Half of a jaw coupling is wanted for the shaft of a vacuum pump, driven at 2,890 rpm with 24.8 N·m, 57 N·m at peak. One a pump, 400 a year.

The datum is the end of a 50 mm sleeve on the shaft, against which the hub is clamped. The shaft is 37.98 mm thick and ends at 48.8 mm. Its 10 mm wide, 32 mm long key stands 3 mm out. An M12 screw with a 44 mm washer, together 22 mm high, pulls the hub on.

The rubber spider lies from 53 to 73 mm. It has eight legs, each 23° wide, between 55 and 94 mm diameter. The body of the motor's hub begins at 76.3 mm, and its four jaws reach back to 53.3 mm in every second gap of the spider.

A sheet fan sits round the sleeve, flat on the hub's back, held by four M6 screws on 72 mm. Its blades begin 60 mm from the axis. Air at up to 40 °C.

The spider decides the jaws. Eight legs of 23° leave eight gaps of 22°, and this hub fills every second one. Its four jaws are 23 mm high, so they cover the whole spider and stop 3.3 mm short of the body of the motor's hub.

At 57 N·m each jaw takes 57 / 0.0378 / 4 = 377 N, 13 mm above its root. The root is about 14.5 mm thick and 19.5 mm wide, so it bends at about 7 MPa. Grey iron is ample; the hub is turned, its jaws milled and the keyway broached.

The body is 95 mm across and 50 mm long. That is 1.2 mm more than the shaft's end, so the washer clamps the hub and not the shaft. The jaws start at 56 mm diameter, which leaves room for the 44 mm washer.

The back has four M6 threads, 12 mm deep, for the fan.

The part in FreeCAD (millimetres):

```python
"""Pump hub."""

import FreeCAD as App
import Part
from FreeCAD import Vector
from math import cos, radians, sin

STUB_D = 38
KEY_W = 10
HUB_KEY_DEPTH = 3.3
KEYWAY_R = 0.4
HUB_D = 95
HUB_L = 50
JAWS = 4
JAW_H = 23
JAW_ANGLE = 22
JAW_BORE = 56
FAN_PCD = 72
FAN_THREAD_L = 12
PITCH = {3: 0.5, 5: 0.8, 6: 1, 8: 1.25, 12: 1.75, 16: 2}
TAP_DRILL = {5: 4.2, 6: 5, 8: 6.8, 12: 10.2, 16: 14}
Z = Vector(0, 0, 1)


def polar(r, angle, z=0):
    return Vector(r * cos(radians(angle)), r * sin(radians(angle)), z)


def circle_of(d, n=4, start=45):
    return [polar(d / 2, start + k * 360 / n) for k in range(n)]


def sectors(outer, inner, angle, count, z, height):
    """Evenly spaced ring sectors: the jaws."""
    a = polar(inner / 2, -angle / 2, z)
    b = polar(outer / 2, -angle / 2, z)
    c = polar(outer / 2, angle / 2, z)
    d = polar(inner / 2, angle / 2, z)
    wire = Part.Wire([
        Part.makeLine(a, b),
        Part.Arc(b, polar(outer / 2, 0, z), c).toShape(),
        Part.makeLine(c, d),
        Part.Arc(d, polar(inner / 2, 0, z), a).toShape(),
    ])
    sector = Part.Face(wire).extrude(Vector(0, 0, height))
    return [sector.rotated(Vector(), Z, k * 360 / count) for k in range(count)]


def keyed_bore(length, d=STUB_D):
    """A hub's bore with a lead-in at each end, and its keyway toward +x."""
    r = d / 2
    keyway = Part.makeBox(STUB_D / 2 + HUB_KEY_DEPTH, KEY_W, length, Vector(0, -KEY_W / 2, 0))
    corners = [e for e in keyway.Edges
               if e.BoundBox.ZLength > length / 2 and e.CenterOfMass.x > r]
    keyway = keyway.makeFillet(KEYWAY_R, corners)
    return Part.makeCylinder(r, length).fuse([
        Part.makeCone(r + 1, r, 1),
        Part.makeCone(r, r + 1, 1, Vector(0, 0, length - 1)),
        keyway,
    ])


def drilled(d, depth):
    """A blind hole with the drill's point, up from z = 0."""
    point = Part.makeCone(d / 2, 0, 0.3 * d, Vector(0, 0, depth))
    return Part.makeCylinder(d / 2, depth).fuse(point)


def tapped(d, depth):
    """A blind tapped hole, drilled three pitches deeper than its thread."""
    return drilled(TAP_DRILL[d], depth + 3 * PITCH[d]).fuse(Part.makeCylinder(d / 2, depth))


hub = Part.makeCylinder(HUB_D / 2, HUB_L)
hub = hub.makeChamfer(1, [e for e in hub.Edges if e.CenterOfMass.z < 1])
hub = hub.fuse(sectors(HUB_D, JAW_BORE, JAW_ANGLE, JAWS, HUB_L, JAW_H))
hub = hub.cut(keyed_bore(HUB_L))
fan_hole = tapped(6, FAN_THREAD_L)
for place in circle_of(FAN_PCD):
    hub = hub.cut(fan_hole.translated(place))

result = hub
Part.show(result)
```
